This plate closes the cable opening at the back of a robot's cast base and carries its two bulkhead sockets; 1,500 are needed a year. From the middle of the 170 x 76 mm opening, the base has M6 threads at 98 mm left and right, 32 mm up and down, and one more at 98 mm left on the centreline for an earth lug. The motor socket, centred 27 mm right, needs a 112 x 35 mm cut-out and M4 fixings at 130 x 35 mm under a 140 x 43 mm flange; the data socket, 66 mm left, needs 35 x 52 mm and M4 fixings at 32 x 70 mm under a 43 x 80 mm flange, with plugs pushed and pulled by hand indoors.

The plate must hold two sockets against plug forces and give the earth lug a conducting seat. I laser-cut it from 5 mm mild steel: all openings come in one pass, and M4 threads get seven turns without nuts behind the plate.

The outline is 216 x 96 mm, which leaves 6.7 mm of metal outside the M6 holes. At the given centres the two socket flanges clear each other by 1.5 mm, so both fit side by side. Their cut-outs stay within the base's opening.

The earth screw has its own 6.6 mm hole and holds no socket, so changing a connector never loosens the earth. Zinc plating protects the steel indoors and, unlike paint, conducts under the lug; hot-dip galvanising would clog the M4 threads.

The part in build123d (millimetres):

```python
"""Connector plate. The origin is the middle of the base's opening, on the base's face; seen from behind the robot, x runs left and y down, and z points out of the base."""

import math
from typing import NamedTuple
from build123d import *

PITCH = {3: 0.5, 4: 0.7, 5: 0.8, 6: 1, 8: 1.25, 10: 1.5, 12: 1.75, 14: 1.5, 16: 2, 18: 1.5, 24: 3}  # ISO 261
CLEAR = {3: 3.4, 4: 4.5, 5: 5.5, 6: 6.6, 8: 9, 10: 11, 12: 13.5, 16: 17.5, 24: 25}  # ISO 273
BASE_BACK, BASE_PORT = -384, (170, 76, 62)  # connector face; its opening's width, height and middle
X, Y, Z = Vector(1, 0, 0), Vector(0, 1, 0), Vector(0, 0, 1)
CUT = Mode.SUBTRACT


def on(way, x=0, y=0, z=0):
    """The plane through a point that looks along a way."""
    return Plane((x, y, z), x_dir=Y if abs(way.X) > 0.99 else X - way * way.X, z_dir=way)


def outline(points):
    """A face through points (x, y) or (x, y, corner radius)."""
    at, corners = [Vector(p[0], p[1]) for p in points], []
    for k, p in enumerate(points):
        back, ahead = (at[k - 1] - at[k]).normalized(), (at[(k + 1) % len(at)] - at[k]).normalized()
        r, half = p[2] if len(p) > 2 else 0, math.radians(back.get_angle(ahead)) / 2
        corners.append([at[k] + back * r / math.tan(half), at[k] + (back + ahead).normalized() * r * (1 / math.sin(half) - 1), at[k] + ahead * r / math.tan(half)] if r else [at[k]])
    edges = []
    for here, there in zip(corners, corners[1:] + corners[:1]):
        edges += [Edge.make_three_point_arc(*here)] if len(here) > 1 else []
        edges += [Edge.make_line(here[-1], there[0])] if (here[-1] - there[0]).length > 1e-6 else []
    return Face(Wire(edges))


def rectangle(x0, y0, x1, y1, r=0):
    return outline([(x0, y0, r), (x1, y0, r), (x1, y1, r), (x0, y1, r)])


def hull(*circles):
    """The face inside a band round circles (x, y, radius), listed anticlockwise."""
    normals = [math.atan2(b[1] - a[1], b[0] - a[0]) - math.acos((a[2] - b[2]) / math.dist(a[:2], b[:2])) for a, b in zip(circles, circles[1:] + circles[:1])]
    rim = lambda c, t: Vector(c[0] + c[2] * math.cos(t), c[1] + c[2] * math.sin(t))
    edges = []
    for k, c in enumerate(circles):
        start, end = normals[k - 1], normals[k]
        edges += [Edge.make_three_point_arc(rim(c, start), rim(c, start + (end - start) % math.tau / 2), rim(c, end)), Edge.make_line(rim(c, end), rim(circles[(k + 1) % len(circles)], end))]
    return Face(Wire(edges))


def slab(face, plane, start, end, mode=Mode.ADD, taper=0):
    """Extrudes a face from one height over the plane to another."""
    return extrude(plane.offset(start) * face, abs(end - start), dir=plane.z_dir * math.copysign(1, end - start), mode=mode, taper=taper)


class Cut(NamedTuple):
    """A machined feature at some points, cut against its way. kind: face, seat, room, hole, ream, sink, tap, or pocket inside circles."""
    kind: str
    way: Vector
    at: list
    d: float
    depth: float = 0
    inner: float = 0  # the diameter that is open already
    top: float = 0  # how far metal may stand over the points
    lead: float = 0
    circles: tuple = ()
    slope: float = 45  # of the lead-in, from the axis
    drilled: float = 0  # the depth of a drilling that goes on behind a thread
    point: float = 140  # of the drill


def taps(way, at, screw, depth):
    return Cut("tap", way, at, screw, depth)


def drill_depth(cut):
    return cut.drilled or cut.depth + (2 * PITCH[cut.d] if cut.kind == "tap" else 1 if cut.kind == "ream" else 0)


def drill_size(cut):
    return round(cut.d - (PITCH[cut.d] if cut.kind == "tap" else 0.2 if cut.kind == "ream" else 0), 2)


def machine(cuts):
    """Takes the machined features out of the part that is being built."""
    for c in cuts.values():
        r, low, point = c.d / 2, -c.depth, 1 / math.tan(math.radians(c.point / 2))
        if c.kind == "pocket":
            tool = Solid.extrude(Pos(0, 0, low) * hull(*c.circles), Z * (c.depth + c.top))
        else:
            core = drill_size(c) / 2
            floor = [(0, -drill_depth(c) - core * point), (core, -drill_depth(c))] + [(core, low), (r, low)] * (c.kind != "hole") if c.kind in ("hole", "tap", "ream") else [(0, low), (r, low)]
            mouth = [(r, -c.lead / math.tan(math.radians(c.slope))), (r + c.lead, 0), (0, 0)] if c.lead else [(r, c.top), (0, c.top)]
            tool = Solid.revolve(Plane.XZ * outline(list(dict.fromkeys(floor + mouth))), 360, Axis.Z)
        add([tool.moved(on(c.way, *p).location) for p in c.at], mode=CUT)


PORT_SCREWS = [(BASE_BACK, y, BASE_PORT[2] + z) for y in (-98, 98) for z in (-32, 32)]
EARTH_SCREW = (BASE_BACK, 98, BASE_PORT[2])


def box(x0, y0, x1, y1, r=0):
    return [(x0, y0, r), (x1, y0, r), (x1, y1, r), (x0, y1, r)]


class Leg(NamedTuple):
    """A flat of a sheet piece; y runs from the bend before it to the bend after it. bend: that one's angle, and its ends in x."""
    points: list
    holes: list = []
    windows: list = []
    bend: tuple = ()


class Sheet(NamedTuple):
    thick: float
    legs: list
    radius: float = 0
    cuts: dict = {}


def leg_length(leg):
    return max(p[1] for p in leg.points)


def leg_face(leg):
    plain = outline(leg.points) if len(leg.points) > 1 else Face(Wire.make_circle(leg.points[0][0] / 2))
    openings = [Pos(x, y) * Face(Wire.make_circle(d / 2)) for x, y, d in leg.holes] + [outline(w) for w in leg.windows]
    return plain.cut(*openings).face() if openings else plain


SOCKETS = {"Motor socket": ("24B", -27, (140, 43), (130, 35), (112, 35)), "Data socket": ("6B", 66, (43, 80), (32, 70), (35, 52))}  # size, place, flange, screws and cut-out
socket_screws = lambda pitch, y=0, z=0: [(y + sx * pitch[0] / 2, sy * pitch[1] / 2, z) for sx in (1, -1) for sy in (1, -1)]
CONNECTOR_PLATE = Sheet(5, [Leg(box(-108, -48, 108, 48, 8), [(y, z - BASE_PORT[2], CLEAR[6]) for _, y, z in (*PORT_SCREWS, EARTH_SCREW)], [box(y - w / 2, -h / 2, y + w / 2, h / 2, 3) for _, y, *_, (w, h) in SOCKETS.values()])],
                        cuts={"socket threads": taps(Z, [p for _, y, _, pitch, _ in SOCKETS.values() for p in socket_screws(pitch, y, 5)], 4, 7)})
s = CONNECTOR_PLATE

plane = Plane.XY
with BuildPart() as p:
    for leg in s.legs:
        slab(leg_face(leg), plane, 0, s.thick)
        if leg.bend:
            angle, left, right = leg.bend
            edge = plane.from_local_coords((0, leg_length(leg)))
            hinge = Axis(edge + plane.z_dir * (s.thick + s.radius if angle > 0 else -s.radius), plane.x_dir * math.copysign(1, angle))
            revolve(Plane(edge, plane.x_dir, -plane.y_dir) * rectangle(left, 0, right, s.thick), hinge, abs(angle))
            plane = Plane(Vertex(edge).rotate(hinge, abs(angle)).center(), plane.x_dir, plane.z_dir.rotate(Axis((0, 0, 0), hinge.direction), abs(angle)))
    machine(s.cuts)

result = p.part
```
